On a palletizing robot's turret, this part carries an upright servo motor (88 N·m peak) and an idler gear, and closes the grease room below; 300 are needed a year. Measured from the seat's face (z = 0) and the motor's axis (x = 0), the motor's 180 mm square flange sits at z = 177, with a 114.3 pilot and four M12 on a 200 circle; its pinion, of 50 pitch diameter, enters from above with a sealed 60 × 85 × 13 bearing that runs at z = 25 to 38, and a 32 mm pin at x = −100 holds the idler, centred at z = −44 with its teeth's top at −31. The seat has openings of 64 round the motor's axis and 164 round the pin's, M10 threads at (0, ±80), (−100, ±94) and (−170, ±62), and 10 mm dowels at (−50, ±86). A grease nipple, M10 × 1, goes into the foot at (−150, 0), and a fan shroud is held by four M6 in the stand's sides just under the motor, at x = 34 and 58, y = ±90 and z = 165.

The stand must hold two gear centres true and seal two openings, so it is one ductile iron casting, bored after the foot is faced. The foot is 23 mm thick, 20 under the screw heads. It covers the pin's opening, but has a hole of 80 over the motor's; there the pinion's sealed bearing closes the column.

The idler takes tooth force on both sides: 2 × 88 / 0.025 = 7.0 kN. Its pin is pressed into a 60 mm boss that reaches down to z = −27, 4 mm above the teeth. At the boss's root the stress is 7,040 × 44 / 19,500 = 16 MPa.

A hollow column, with walls of about 9 to 14 mm, carries the motor. It widens upward, so that the pinion drops in with its bearing on. The bearing's bore has 0.04 mm of play and leaves 2 mm below the ring: the motor's own bearings locate the pinion lengthwise, and this one takes its side load. With the motor's front bearing taken at its flange, that is 88 / 0.025 / cos 20° × (177 + 44) / (177 − 31.5) = 5.7 kN. One dowel hole is 0.2 mm wider, so that the pair cannot bind. Two ribs brace the column against the foot.

The model, in CadQuery:

```python
"""Motor stand."""

import math
import cadquery as cq

DRAFT, STOCK, LEAD_IN = 1.5, 3, 0.8
PILOT = 0.04
PITCH = {3: 0.5, 4: 0.7, 5: 0.8, 6: 1, 8: 1.25, 10: 1.5, 12: 1.75, 16: 2, 20: 2.5}
CLEARANCE = {3: 3.4, 4: 4.5, 5: 5.5, 6: 6.6, 8: 9, 10: 11, 12: 13.5, 16: 17.5, 20: 22}
MILL_POINT = 140
MOTOR_SQUARE, MOTOR_PILOT, MOTOR_PCD = 180, 114.3, 200
PINION_BEARING_D = 85
STAND_SEAT = 378
STAND_FOOT = 20
STAND_HEIGHT = 177
STAND_HALF = [(47, 38, 20), (14, 93, 14), (-112, 108, 25), (-192, 66, 20), (-198, 0, 90)]
STAND_BOLTS = [(0, 80), (-100, 94), (-170, 62)]
STAND_DOWELS = (-50, 86)
STAND_PLAY = 0.2
IDLER_PIN = 32
SWIVEL_MODULE, PINION_TEETH, IDLER_TEETH = 2.5, 20, 60  # spur gears
IDLER_HIGH = 347  # this height, like PINION_BEARING_Z, is the turret's, in which this stand's z = 0 lies at STAND_SEAT
SHROUD_BOLTS = ((34, 58), -12)
PINION_BEARING_Z = 403


def mirrored(half):
    return [*half, *[(u, -v, r) for u, v, r in half[::-1] if v]]


IDLER_X = -SWIVEL_MODULE * (PINION_TEETH + IDLER_TEETH) / 2
SLOPE = math.tan(math.radians(DRAFT))


def outline(sketch, points):
    """A closed wire of lines and corner radii, drawn on a workplane."""
    spots = [cq.Vector(*p[:2]) for p in points]
    for k, here in enumerate(spots):
        a, b = (spots[k - 1] - here).normalized(), (spots[(k + 1) % len(spots)] - here).normalized()
        r, half = points[k][2] if len(points[k]) > 2 else 0, a.getAngle(b) / 2
        reach = r / math.tan(half) if r else 0
        start, end = here + a * reach, here + b * reach
        sketch = sketch.lineTo(start.x, start.y) if k else sketch.moveTo(start.x, start.y)
        if r:
            middle = here + (a + b).normalized() * (r / math.sin(half) - r)
            sketch = sketch.threePointArc((middle.x, middle.y), (end.x, end.y))
    return sketch.close()


def spun(points, x=0):
    """An outline (radius, height, corner radius) turned about a vertical axis."""
    return outline(cq.Workplane("XZ", origin=(x, 0, 0)), points).revolve(360, (0, 0), (0, 1))


def blind_hole(d, depth, drill, drill_depth):
    """A hole down from z = 0, with the drilling under it."""
    tip = drill / 2 / math.tan(math.radians(MILL_POINT) / 2)
    return spun([(0, 0.2), (d / 2, 0.2), (d / 2, -depth), (drill / 2, -depth), (drill / 2, -drill_depth), (0, -drill_depth - tip)])


def reamed(d, depth):
    return blind_hole(d, depth, round(20 * (d - 0.2)) / 20, depth + 0.52)


def tapped(d, depth):
    return blind_hole(d, depth, round((d - PITCH[d]) * 10 + 0.01) / 10, depth + 2 * PITCH[d])


half = MOTOR_SQUARE / 2
seat = PINION_BEARING_Z - STAND_SEAT
idler_drop = STAND_SEAT - IDLER_HIGH - 4

# Foot, with its spotfaced bolt holes and grease nipple
foot = (
    outline(cq.Workplane("XY"), mirrored(STAND_HALF))
    .extrude(STAND_FOOT + STOCK)
    .faces(">Z")
    .workplane(origin=(0, 0, 0))
    .pushPoints([(x, side * y) for x, y in STAND_BOLTS for side in (1, -1)])
    .cboreHole(CLEARANCE[10], 20, STOCK)
    .pushPoints([(-150, 0)])
    .cboreHole(10, 20, STOCK)
)

# Column, motor flange, ribs and idler boss
column = spun([(0, 5), (44, 5), (54, STAND_FOOT + 2), (54, 80, 40), (68, 140, 20), (68, STAND_HEIGHT - 10), (0, STAND_HEIGHT - 10)])
flange = outline(
    cq.Workplane("XY", origin=(0, 0, STAND_HEIGHT - 24)),
    [(half, half, 14), (22, half, 6), (0, half - 30, 14), (-22, half, 6), (-half, half, 14), (-half, -half, 14), (-22, -half, 6), (0, 30 - half, 14), (22, -half, 6), (half, -half, 14)],
).extrude(24)
rib = (
    cq.Workplane("XZ")
    .polyline([(40, 10), (92, 10), (92, 70), (86, STAND_HEIGHT - 20), (40, STAND_HEIGHT - 20)])
    .close()
    .extrude(6, both=True)
)
boss = spun([(0, 0), (31, 0), (31, -STOCK), (30 - SLOPE * STOCK, -STOCK), (30 - SLOPE * idler_drop, -idler_drop, 3), (0, -idler_drop)], IDLER_X)

body = foot.union(column).union(flange).union(boss)
for a in (135, -135):
    body = body.union(rib.rotate((0, 0, 0), (0, 0, 1), a))

# Cored room
body = body.cut(spun([(0, -5), (40, -5), (40, seat + 22), (45, seat + 28), (45, 85), (54, 135), (54, STAND_HEIGHT + 5), (0, STAND_HEIGHT + 5)]))

# Bores
r = (MOTOR_PILOT + PILOT) / 2
body = body.cut(spun([(0, STAND_HEIGHT + 0.2), (r + LEAD_IN + 0.2, STAND_HEIGHT + 0.2), (r, STAND_HEIGHT - LEAD_IN), (r, STAND_HEIGHT - 8), (0, STAND_HEIGHT - 8)]))
# the motor's own bearings locate the pinion; this ring floats, 2 off the floor
body = body.cut(cq.Workplane("XY", origin=(0, 0, seat - 2)).circle((PINION_BEARING_D + PILOT) / 2).extrude(31))
r = IDLER_PIN / 2
body = body.cut(spun([(0, -idler_drop - 0.2), (r + LEAD_IN + 0.2, -idler_drop - 0.2), (r, -idler_drop + LEAD_IN), (r, 38 - idler_drop), (0, 38 - idler_drop)], IDLER_X))

# The first dowel locates the piece; the second hole, a little wider, only clocks it.
for side, d in ((1, 10), (-1, 10 + STAND_PLAY)):
    dowel = reamed(d, 13).rotate((0, 0, 0), (1, 0, 0), 180)
    body = body.cut(dowel.translate((STAND_DOWELS[0], side * STAND_DOWELS[1], 0)))

# Motor bolts
motor_hole = tapped(12, 28).val()
body = body.cut(
    cq.Workplane("XY", origin=(0, 0, STAND_HEIGHT))
    .polarArray(MOTOR_PCD / 2, 45, 360, 4)
    .eachpoint(lambda loc: motor_hole.moved(loc), True)
)

# Shroud bolts
shroud_hole = tapped(6, 13).val()
for side in (1, -1):
    plane = cq.Plane((0, side * half, STAND_HEIGHT + SHROUD_BOLTS[1]), (1, 0, 0), (0, side, 0))
    body = body.cut(
        cq.Workplane(plane)
        .pushPoints([(x, 0) for x in SHROUD_BOLTS[0]])
        .eachpoint(lambda loc: shroud_hole.moved(loc), True)
    )

result = body
```
